A robotic mower of up to 11 kg drives and steers on two of these wheels, so 80,000 are needed a year. The axle runs 108 mm above the ground. Measured inward from the wheel's outer face, a steel hub lies from 9 to 36 mm deep: a hexagon 20 mm across flats with 2 mm corner radii, which must stay fixed in the wheel. A washer of 15 mm bears on the hub's outer end. A fixed bearing housing, 28 mm across, ends 40 mm deep. A trim ring of 77.6 mm inner and 89 mm outer radius lies on the face, and a cover snaps into the centre with a bead of 20.8 mm radius, about 5 mm deep. Each wheel carries 54 N, 18 N sideways and up to 6.5 N m in both directions, on wet grass, soil and paving, in sun and frost.

Grip on grass comes from lugs that bite, so I mould tread and wheel as one piece in PP, which is tough and cheap and needs no separate tyre. It must be an impact copolymer with UV stabiliser, since plain PP turns brittle in frost and sun. There are two rows of 18 lugs, 7 mm high on a tread of 101 mm radius. The rows are offset by half a pitch, so the wheel rolls more evenly. The tool parts between them, and each row leaves with its own half.

The wheel is moulded round the steel hub. A 2 mm lip laps each end of the hexagon, so the hub can't slide out, while the washer still sits on steel. At 6.5 N m the flats press on the PP with about 6 MPa.

Ten ribs, 3 mm thick, tie the centre to the rim behind a web of 3.8 mm and take the side load. On the face, a low rib of 77 mm radius places the trim ring, and a groove behind the throat takes the cover's bead. How well PP grips wet slopes needs a test.

The model, in FreeCAD:

```python
"""Drive wheel. z runs outward along the axle, with 0 on the outer face, so depths are negative."""

import math
import FreeCAD as App
import Part
from FreeCAD import Vector

WHEEL_R = 108
TYRE_R = 101
TYRE_STEP = 96
WHEEL_W = 34
LUGS = 18
RING_R = 89
COVER_R = 82
HUB_FACE = -13
HEX_L = 25
WHEEL_HUB_HEX, WHEEL_HUB_WEB, WHEEL_HUB_LIP = 20, 4, 2  # the steel hub that the wheel is moulded round
SNAP_R = 20.3


def inset(points, by):
    """The outline whose sides lie `by` to the right of these."""
    out, n = [], len(points)
    for k, p in enumerate(points):
        ends = [(points[k - 1], p), (p, points[(k + 1) % n])]
        normals = [Vector(b[1] - a[1], a[0] - b[0], 0).normalize() for a, b in ends]
        q = Vector(p[0], p[1], 0) + (normals[0] + normals[1]) * (by / (1 + normals[0].dot(normals[1])))
        out.append((q.x, q.y))
    return out


def both_sides(half):
    """A closed, clockwise outline from its right half."""
    return half + [(x, -y) for x, y in half[::-1]]


def around(shape, count, start=0):
    return [shape.rotated(Vector(0, 0, 0), Vector(0, 0, 1), start + 360 * k / count) for k in range(count)]


def slope(degrees):
    return math.tan(math.radians(degrees))


def outline(points, z):
    return Part.makePolygon([Vector(x, y, z) for x, y in points + points[:1]])


def pad(points, root, tip, draft=1.0):
    """A plan that has its size at the height `root`, and narrows by the draft toward `tip`."""
    narrowed = inset(points, abs(tip - root) * slope(draft))
    return Part.makeLoft([outline(points, root), outline(narrowed, tip)], True, True)


def turned(*profile):
    """A body of revolution about z, from points (radius, z)."""
    wire = Part.makePolygon([Vector(r, 0, z) for r, z in profile + profile[:1]])
    return Part.Face(wire).revolve(Vector(0, 0, 0), Vector(0, 0, 1), 360)


def rib(r0, r1, root, tip, thick):
    return pad(both_sides([(r0, thick / 2), (r1, thick / 2)]), root, tip, 0.6)


WHEEL_HUB_FROM, WHEEL_HUB_TO = HUB_FACE - HEX_L + WHEEL_HUB_LIP, HUB_FACE + WHEEL_HUB_WEB


def wheel_hub_body(z0=WHEEL_HUB_FROM, z1=WHEEL_HUB_TO):
    radius = WHEEL_HUB_HEX / math.sqrt(3)
    corners = [(radius * math.cos(math.radians(60 * k)), radius * math.sin(math.radians(60 * k))) for k in range(6)]
    body = Part.Face(outline(corners, z0)).extrude(Vector(0, 0, z1 - z0))
    return body.makeFillet(2, [e for e in body.Edges if e.BoundBox.ZLength > (z1 - z0) / 2])


middle, hub_end, lip = -WHEEL_W / 2, HUB_FACE - HEX_L, WHEEL_HUB_TO + WHEEL_HUB_LIP
lug = both_sides([(TYRE_R - 2.5, 2.6), (WHEEL_R, 1.2)])

wheel = turned((0, 0), (RING_R + 1, 0), (TYRE_STEP, -0.3), (TYRE_STEP + 0.5, -1.3), (TYRE_R - 2.5, -1.6),
               (TYRE_R - 0.4, -4), (TYRE_R, middle), (TYRE_R - 0.4, -WHEEL_W), (TYRE_R - 3.6, -WHEEL_W),
               (TYRE_R - 4.2, -6), (RING_R + 1, -3.8), (SNAP_R + 3.7, -3.8),
               (SNAP_R + 3.5, HUB_FACE), (14, HUB_FACE), (13.6, hub_end), (0, hub_end))
wheel = wheel.multiFuse(around(rib(SNAP_R + 2, TYRE_R - 3, -3, -26, 3), 10)).removeSplitter()
wheel = wheel.multiFuse(around(rib(12.5, SNAP_R + 3, HUB_FACE + 1, -26, 2.8), 10)).removeSplitter()
wheel = wheel.multiFuse(around(pad(lug, middle, -2), LUGS)).removeSplitter()
wheel = wheel.multiFuse(around(pad(lug, middle, -WHEEL_W + 1), LUGS, 180 / LUGS)).removeSplitter()
wheel = wheel.fuse(turned((COVER_R - 7.4, -1), (COVER_R - 5, -1), (COVER_R - 5.1, 1.4), (COVER_R - 7.3, 1.4))).removeSplitter()  # centres the ring
wheel = wheel.cut(turned((0, 0), (SNAP_R + 0.7, 0), (SNAP_R + 0.1, -1), (SNAP_R + 0.1, -4), (SNAP_R + 0.6, -4.3),
                         (SNAP_R + 0.45, WHEEL_HUB_TO), (13.6, WHEEL_HUB_TO), (13.2, lip), (8.2, lip),
                         (8, WHEEL_HUB_TO), (0, WHEEL_HUB_TO)))
# a lip laps each end of the hub
wheel = wheel.cut(wheel_hub_body())
wheel = wheel.cut(Part.makeCone(8 + WHEEL_HUB_LIP * slope(5), 8, WHEEL_HUB_LIP, Vector(0, 0, hub_end)))

result = wheel.removeSplitter()
Part.show(result)
```
